A single upright holds up everything on our dispensing robot: a beam with the robot head and two full tanks in front of it, and a control cabinet at its side. Ten are needed each year.

Take the centre of the foot as datum, x to the rear, z up. The foot stands on a rail with four 9 mm clearance holes at x, y = ±15. A beam lies on top at z = 600, with the same four holes. M8 screws come through both and reach 19.5 mm into the upright.

M6 fixings are also needed:
- for foot brackets, on the faces y = ±30, at x = ±15, z = 40;
- for the beam's bracket, on the face x = −30, at y = ±15, z = 560;
- for the 4.7 kg cabinet, on the face y = −30, at x = ±15, z = 450.

The overhang gives a steady forward moment of about 20 N m. The room is a steamy kitchen.

Every fixing lies 15 mm off a centre line, on faces 60 mm apart. A 60 x 60 slotted profile has its slots exactly there, so brackets and cabinet need no drilled holes. Aluminium 6063-T6 also stands the steam without paint.

The piece is sawn square to 600 mm. Its four cores are 6.8 mm wide, which is the tapping size for M8, so both ends are simply tapped, 24 mm deep, for screws that enter 19.5 mm. A welded tube with flanges would need a jig and facing after welding to get the ends as square.

The two screws farthest from the front edge share 20 N m / 0.045 m = 444 N. The threads carry that easily, so the brackets serve mainly to stiffen and square the joints.

CAD program (FreeCAD, mm):

```python
"""Column, along z. The origin is the middle of its length: the foot lies at z = -300, so the brief's heights are 300 more than those here."""

import math
import FreeCAD as App
import Part
from FreeCAD import Vector

CELL = 30
SLOT_W, SLOT_LIP, SLOT_ROOM, SLOT_WALL, SLOT_DEPTH = 8.2, 2.1, 16.5, 4.8, 9
CORE_D, CORNER_VOID_D, CORNER_VOID_IN, PROFILE_R = 6.8, 3.6, 3.4, 2
COLUMN_L = 600
END_TAP = 24
CORES = [(x, y) for x in (-CELL / 2, CELL / 2) for y in (-CELL / 2, CELL / 2)]


def turned(point, angle):
    c, s = math.cos(math.radians(angle)), math.sin(math.radians(angle))
    return (point[0] * c - point[1] * s, point[0] * s + point[1] * c)


def prism(points, length):
    corners = [Vector(x, y, -length / 2) for x, y in points]
    return Part.Face(Part.makePolygon(corners + corners[:1])).extrude(Vector(0, 0, length))


def profile(nx, ny, length):
    """Slotted profile of nx by ny cells."""
    h = CELL / 2
    floor = SLOT_ROOM / 2 - (SLOT_DEPTH - SLOT_WALL)
    side = [(h + 1, SLOT_W / 2), (h - SLOT_LIP, SLOT_W / 2), (h - SLOT_LIP, SLOT_ROOM / 2), (h - SLOT_WALL, SLOT_ROOM / 2), (h - SLOT_DEPTH, floor)]
    slot = side + [(x, -y) for x, y in reversed(side)]
    bay = [(SLOT_DEPTH, floor), (SLOT_WALL, SLOT_ROOM / 2), (SLOT_WALL, h - SLOT_LIP)]  # a quarter of the hollow between two cells
    bay = bay + [(-x, y) for x, y in reversed(bay)]
    cells = [((i - (nx - 1) / 2) * CELL, (j - (ny - 1) / 2) * CELL) for i in range(nx) for j in range(ny)]

    rail = Part.makeBox(nx * CELL, ny * CELL, length, Vector(-nx * h, -ny * h, -length / 2))
    rail = rail.makeFillet(PROFILE_R, [e for e in rail.Edges if abs(e.CenterOfMass.z) < 0.001])

    hollows = []
    for cx, cy in cells:
        for angle in (0, 90, 180, 270):
            dx, dy = turned((CELL, 0), angle)
            if abs(cx + dx) > nx * h or abs(cy + dy) > ny * h:
                points = [turned(p, angle) for p in slot]
                hollows.append(prism([(cx + x, cy + y) for x, y in points], length))
    for cx, cy in cells:
        hollows.append(Part.makeCylinder(CORE_D / 2, length, Vector(cx, cy, -length / 2)))
    for x in (-nx * h + CORNER_VOID_IN, nx * h - CORNER_VOID_IN):
        for y in (-ny * h + CORNER_VOID_IN, ny * h - CORNER_VOID_IN):
            hollows.append(Part.makeCylinder(CORNER_VOID_D / 2, length, Vector(x, y, -length / 2)))
    if (nx, ny) == (2, 1):
        hollows.append(prism(bay + [(-x, -y) for x, y in bay], length))
    if (nx, ny) == (2, 2):
        arm = [(SLOT_DEPTH, h - floor), *[(x, y + h) for x, y in bay], (-SLOT_DEPTH, h - floor)]
        hollows.append(prism([turned(p, a) for a in (0, 90, 180, 270) for p in arm], length))
    return rail.cut(hollows)


column = profile(2, 2, COLUMN_L)
taps = [
    Part.makeCylinder(4, END_TAP, Vector(x, y, z))  # M8
    for z in (-COLUMN_L / 2, COLUMN_L / 2 - END_TAP)
    for x, y in CORES
]
column = column.cut(taps)

result = column
Part.show(result)
```
